- One sheet of a motor's stator core. The core is 16.1 mm long, and 1,500 motors a year are built.
- The magnets, 42 poles, turn outside it. Their inner faces lie on Ø88, and the gap should be 0.5 mm.
- Inside, the core is bonded to a Ø65.96 hub with a flat 32.38 mm from the axis, which must stop it turning.
- 36 coils, one round each tooth, start 35.2 mm from the axis. Each builds up 1.4 mm a side, over 0.2 mm of insulation on every slot wall. The wire is 0.63 mm and is wound in place from outside.
- The field alternates at 441 Hz at rated speed.
- Peak torque on the whole core: 6 N m.

At 441 Hz eddy currents would heat thick sheets, so I take M270-35A, 0.35 mm thick. The core then needs 46 sheets, or 69,000 a year, which is clearly work for a stamping die.

The gap sets the outside at Ø87. The tooth width follows from the coils. At 35.2 mm from the axis the tooth pitch is 6.1 mm, and two coil sides with insulation take 3.2. That leaves 2.9 mm, and I make the tooth 2.6, so neighbouring coils stay 0.3 mm apart.

Half of a tooth's flux turns each way into the yoke, so a 2 mm yoke, from Ø66 to Ø70, is less loaded than the tooth. The shoes widen the teeth under the magnets and leave a mouth of 1.8 mm, 1.4 after coating, wide enough for the wire.

A flat 32.4 mm off the axis keys the sheet to the hub. It leaves metal in the bore, so the yoke is thicker there, not thinner.

CAD program (CadQuery, mm):

```python
"""Stator lamination."""

from math import cos, radians, sin
import cadquery as cq

slots = 36
sheet_t = 0.35
stator_od = 87
stator_bore = 66
yoke_d = 70
key_flat = 0.6
tooth_w, shoe_t, slot_mouth = 2.6, 1, 1.8


def polar(r, angle):
    return r * cos(radians(angle)), r * sin(radians(angle))


def turn_by(point, angle):
    (x, y), (c, s) = point, polar(1, angle)
    return x * c - y * s, x * s + y * c


flat_r = stator_bore / 2 - key_flat


def slot_corners():
    """One winding slot, about +X, from its mouth round to its mouth."""
    half = 180 / slots
    beside_tooth = lambda r: turn_by(((r**2 - tooth_w**2 / 4) ** 0.5, -tooth_w / 2), half)
    shoe_r = stator_od / 2 - shoe_t
    side = [(stator_od / 2 + 1, slot_mouth / 2), (shoe_r + 0.3, slot_mouth / 2), beside_tooth(shoe_r - 0.2), beside_tooth(yoke_d / 2)]
    return side + [(x, -y) for x, y in side[::-1]]


slot = cq.Workplane("XY").polyline(slot_corners()).close().extrude(sheet_t)
winding_slots = (
    cq.Workplane("XY")
    .polarArray(0, 180 / slots, 360, slots)
    .eachpoint(lambda loc: slot.val().moved(loc), True)
)

flat_half = (stator_bore**2 / 4 - flat_r**2) ** 0.5
bore = (
    cq.Workplane("XY")
    .moveTo(flat_r, flat_half)
    .threePointArc((-stator_bore / 2, 0), (flat_r, -flat_half))
    .close()
    .extrude(sheet_t)
)

lamination = (
    cq.Workplane("XY")
    .circle(stator_od / 2)
    .extrude(sheet_t)
    .cut(winding_slots)
    .cut(bore)
)

result = lamination
```
